To change a home battery's fuse, a fitter opens a hatch, takes off two nuts and draws the fuse out by hand. The fuse sits too deep to grip, so it needs a handle.

- Datum: centre of the fuse's body; x along the fuse, y up, z out toward the hatch.
- Body: 26 mm long in x, 22 mm high, 16 mm deep, long edges rounded to 3 mm.
- Nuts at x = ±25.4, on 18 mm washers, must stay free for a socket.
- The closed hatch's inner face is at z = 23.5; a plastic wall lies behind the fuse at z = -10.
- The access opening is 34.8 mm high, centred on the fuse.
- The fuse weighs 40 g and lifts freely off its bolts.
- The handle stays on in service, insulates, and moves to a new fuse without tools.
- 10,000 pieces a year.

A clip on the fuse's body leaves the nuts free, and a tab on the clip brings the grip forward to the hatch. Both share one profile, so a two-plate mould that opens along the fuse's axis forms the hooks without slides. PC V0 is springy, insulating and flame retardant.

The clip is 14 mm long with 1.6 mm walls, drafted to 1.3 mm. Its arms end 7 mm behind the fuse's centre, where they hook 0.76 mm round each rounded edge, and 0.46 mm at the clip's thin end. Snapping on bends each 15 mm arm by up to 0.76 mm: 1.5 x 1.6 x 0.76 / 15² = 0.8% strain, which PC takes repeatedly.

The tab is 1.6 mm thick and ends 20.8 mm from the fuse's centre, 2.7 mm behind the closed hatch. About 11 mm of it stands free of the clip, with some 16 mm above and below for finger and thumb. A bead 4.8 mm thick at its end keeps them from slipping off.

CAD program (CadQuery, mm):

```python
"""Fuse puller. Snaps over the fuse's body, whose axis is Z; finger and thumb take its tab just behind the hatch.
X, Y and Z here are the brief's y, z and x; Z = 0 lies at the brief's x = -7."""

import math
import cadquery as cq

RIB_DRAFT = 0.6
ROOT_R = 0.6
FUSE_BODY = (22, 16, 3)
PULLER_L, PULLER_WALL, PULLER_BARB, PULLER_REACH = 14, 1.6, 7, 20  # barbs and bead from the fuse's middle


def rounded(width, height, radius):
    return cq.Sketch().rect(width, height).vertices().fillet(radius)


width, height, radius = FUSE_BODY
draft = PULLER_L * math.tan(math.radians(RIB_DRAFT))

# clip round the fuse's body, open behind the barbs
body = cq.Workplane("XY").placeSketch(rounded(*FUSE_BODY)).extrude(PULLER_L, taper=-RIB_DRAFT)
opening = (
    cq.Workplane("YZ")
    .polyline([(-height, 0), (-PULLER_BARB, 0), (-PULLER_BARB + draft, PULLER_L), (-height, PULLER_L)])
    .close()
    .extrude(width, both=True)
)
clip = (
    cq.Workplane("XY")
    .placeSketch(rounded(width + 2 * PULLER_WALL, height + 2 * PULLER_WALL, radius + PULLER_WALL))
    .extrude(PULLER_L, taper=RIB_DRAFT)
    .cut(body)
    .cut(opening)
)

# tab with its bead, rooted in the clip's wall
tab_x = PULLER_WALL / 2
root_x = tab_x + ROOT_R
foot_x = 2 * PULLER_WALL
foot_y0, foot_y1 = height / 2 + PULLER_WALL / 2, height / 2 + PULLER_WALL
bead_x = PULLER_WALL  # centres of the bead's round ends
bead_y0, bead_y1 = PULLER_REACH - PULLER_WALL / 2, PULLER_REACH + PULLER_WALL / 2
tab = (
    cq.Workplane("XY")
    .moveTo(bead_x, bead_y1)
    .lineTo(-bead_x, bead_y1)
    .tangentArcPoint((-bead_x, bead_y0), relative=False)
    .lineTo(-root_x, bead_y0)
    .tangentArcPoint((-tab_x, bead_y0 - ROOT_R), relative=False)
    .lineTo(-tab_x, foot_y1 + ROOT_R)
    .tangentArcPoint((-root_x, foot_y1), relative=False)
    .lineTo(-foot_x, foot_y1)
    .lineTo(-foot_x, foot_y0)
    .lineTo(foot_x, foot_y0)
    .lineTo(foot_x, foot_y1)
    .lineTo(root_x, foot_y1)
    .tangentArcPoint((tab_x, foot_y1 + ROOT_R), relative=False)
    .lineTo(tab_x, bead_y0 - ROOT_R)
    .tangentArcPoint((root_x, bead_y0), relative=False)
    .lineTo(bead_x, bead_y0)
    .tangentArcPoint((bead_x, bead_y1), relative=False)
    .close()
    .extrude(PULLER_L, taper=RIB_DRAFT)
)

result = clip.union(tab)
```
